- Only reduction step of a hand-held kitchen appliance, driven directly by its motor.
- Datum: the motor's front face, measured outward along the shaft.
- Shaft: Ø4, ending at 26, with a straight knurl Ø4.06 from 11 to 25. The shaft alone must carry the part.
- Wheel: nylon, 24 teeth, module 1, pressure angle 20°, helix 19.47° right-handed, 7 wide. Its axis crosses at 18, and 17.38 from the shaft's axis.
- Ratio 8:1.
- 19,000 rpm, 36 N mm; up to 14 N of thrust along the shaft, pulsing with the strokes.
- Room: 13.3 across between moving carriers, and nothing beyond 27.
- Greased; 90 seconds at a time.
- 100,000 a year.

Eight to one on 24 teeth means three starts. A lead angle of 19.47° at module 1 then gives a pitch diameter of 3 / sin 19.47° = 9 mm, and a lead of 10 mm.

The mating wheel is nylon, so the worm needs a smooth, hard-wearing surface more than strength. I turn it from free-cutting steel bar, ream the bore, chase the threads and tumble off the burrs that would cut the nylon.

- Outside diameter is 11 mm, which leaves 1.15 mm a side to the carriers.
- It is 16 mm long, from 10 to 26, so it covers the whole knurl and ends flush with the shaft. The threads run out at both ends, open for the tool.
- The bore is 3.99 mm. On the 4.06 mm knurl that is 0.07 mm of interference, which carries torque and thrust without a key or screw.
- The root is 6.6 mm across, so 1.3 mm of steel remains round the bore.

The part in CadQuery (millimetres):

```python
"""Worm. Three starts, right-handed; its bore is pressed over the motor shaft's knurl.

The origin is the worm's middle, on the shaft's axis and 18 out from the motor's front face; z points outward.
"""

import math
import cadquery as cq

MODULE = 1
STARTS = 3
WORM_D = 9
LEAD_ANGLE = math.degrees(math.asin(STARTS * MODULE / WORM_D))
LEAD = math.pi * WORM_D * math.tan(math.radians(LEAD_ANGLE))
WORM_L, WORM_BORE = 16, 3.99


def tan(degrees):
    return math.tan(math.radians(degrees))


WORM_FLANK = math.degrees(math.atan(tan(20) / math.cos(math.radians(LEAD_ANGLE))))
WORM_ROOT_W = LEAD / STARTS / 2 - 2.4 * MODULE * tan(WORM_FLANK)

root, over = WORM_D / 2 - 1.2 * MODULE, WORM_D / 2 + 1.3 * MODULE
wide = WORM_ROOT_W / 2 + (over - root) * tan(WORM_FLANK)
helix = cq.Workplane(obj=cq.Wire.makeHelix(LEAD, LEAD, WORM_D / 2))
groove = (
    cq.Workplane("XZ")
    .polyline([(root, -WORM_ROOT_W / 2), (over, -wide), (over, wide), (root, WORM_ROOT_W / 2)])
    .close()
    .sweep(helix, isFrenet=True)
)

worm = (
    cq.Workplane("XY", origin=(0, 0, -WORM_L / 2))
    .circle(WORM_D / 2 + MODULE)
    .circle(WORM_BORE / 2)
    .extrude(WORM_L)
    .rotate((0, 0, 0), (0, 0, 1), 37)
)
for k in range(-6, 3):
    worm = worm.cut(groove.translate((0, 0, k * LEAD / STARTS)))

result = worm
```
